- Standing ring that closes the rear of a lathe turret's lock cylinder. It passes its share of the oil's force to the housing and keeps it off the main bearing.
- Datum: a shoulder in the housing, where the 150 mm bore narrows to 140. Sizes run forward from it.
- Oil at 49 bar acts from the front. An oil groove in the bore reaches back to 18.5. The piston comes as near as 25.
- In the middle turns a hardened ring, 125 across, from 4 to 20. It must touch no metal here.
- Behind, the cage of a tapered bearing, 132 across, reaches 3.75 past the shoulder.
- From below, a set screw's 4 mm point enters the bore by 3, at 6 from the shoulder, to stop this part from turning.
- 200 a year are needed.

The oil presses on the area between 150 and 125 mm: 5,400 mm² × 4.9 N/mm² = 26.5 kN. This ring stands on the housing's shoulder, over about 1,800 mm², so the cast housing sees some 15 N/mm² and the bearing nothing. Plain C45 is enough, because only seals touch the turning ring. It is turned.

The bore is 125.4, which leaves 0.2 a side. A groove in it holds a PTFE glide seal for the turning ring.

The ring is 20 long. Its outer O-ring groove starts 2.6 behind the front face, beyond the 1.5 that the oil groove overlaps. The two seal grooves are staggered along the axis. Only at one pair of corners do they come within 4.

A recess at the back, 136 across and 5.5 deep, clears the bearing's cage by 2 a side and 1.75 in front. A blind hole of 4.5 in the rim takes the set screw's point.

The part in build123d (millimetres):

```python
"""Cylinder end. It stands on a shoulder in the housing's bore, clear of the front bearing; the reaction ring turns in it.
Origin: the middle of the front face, 20 ahead of the shoulder. z runs rearward and y down, so REAR points down here.
Names that end in _Y are places along the turret, where the shoulder lies at 250."""

from build123d import *

FIT = 0.03
CLEAR = {3: 3.4, 4: 4.5, 5: 5.5, 6: 6.6, 8: 9, 10: 11}
GROOVE_DEEP = 3
GROOVE_WIDE = 4.8
REAR = (0, 1, 0)
BORE_D = 150
REACTION_D = 125
GLIDE_GROOVE, GLIDE_PLAY = (5.5, 4.2), 0.4  # rotary glide seals: the standing groove's depth and width, and its bore over the hardened land
REACTION_Y = 230
END_SEAL_Y = 235
END_GLIDE_Y = 239.5
END_SCREW_Y = 244
END_DOG = (4, 3)
END_SEAT_Y, CAGE_ROOM = 250, (136, 5.5)  # its shoulder in the housing; its recess: the 30216's cage needs 132 x 6 from the cup's face, which lies 2.25 behind the shoulder


def spot(at, out):
    """A place on a face, its z pointing out of the metal."""
    return Plane(at, z_dir=out).location


END_DIMPLE = spot((0, BORE_D / 2, END_SCREW_Y - REACTION_Y), REAR)


def turned(*rows, mode=Mode.ADD):
    """Revolves a closed half section of (diameter, z) about z; a third number chamfers that corner, or rounds it if negative."""
    at, edges, points = [Vector(row[0] / 2, row[1]) for row in rows], [sum(row[2:]) for row in rows], []
    for k, edge in enumerate(edges):
        points += [at[k] + (at[n % len(at)] - at[k]).normalized() * edge for n in (k - 1, k + 1)] if edge > 0 else [at[k]]
    with BuildSketch(Plane.XZ) as half:
        Polygon(*points, align=None)
        for corner, edge in zip(at, edges):
            if edge < 0:
                fillet(half.vertices().sort_by_distance(corner)[0], -edge)
    return revolve(half.sketch, Axis.Z, mode=mode)


def seal_groove(d, z, way, deep=GROOVE_DEEP, wide=GROOVE_WIDE, radius=0):
    """An O-ring's groove in a bore (way 1) or on a shaft (-1)."""
    floor, mouth = d + 2 * way * deep, d - way
    turned((mouth, z - wide / 2), (floor, z - wide / 2, -radius), (floor, z + wide / 2, -radius), (mouth, z + wide / 2), mode=Mode.SUBTRACT)


def drill(places, *steps, point=True):
    """Stepped holes of (diameter, depth); the last step ends in the drill's point."""
    rows, top = [(0, 0)], 0
    for d, depth in steps:
        rows, top = rows + [(d, -top), (d, -depth)], depth
    tool = turned(*rows, (0, -top - 0.3 * steps[-1][0] * point), mode=Mode.PRIVATE)
    add([place * tool for place in places], mode=Mode.SUBTRACT)


hole, length, (room, deep) = REACTION_D + GLIDE_PLAY, END_SEAT_Y - REACTION_Y, CAGE_ROOM
with BuildPart() as end:
    turned((hole, 0, 0.5), (BORE_D - FIT, 0, 0.5), (BORE_D - FIT, length, 1), (room, length, 0.5), (room, length - deep), (hole, length - deep, 0.5))
    seal_groove(BORE_D, END_SEAL_Y - REACTION_Y, -1)
    seal_groove(REACTION_D, END_GLIDE_Y - REACTION_Y, 1, *GLIDE_GROOVE)
    drill([END_DIMPLE], (CLEAR[END_DOG[0]], END_DOG[1] + 0.5))

result = end.part
```
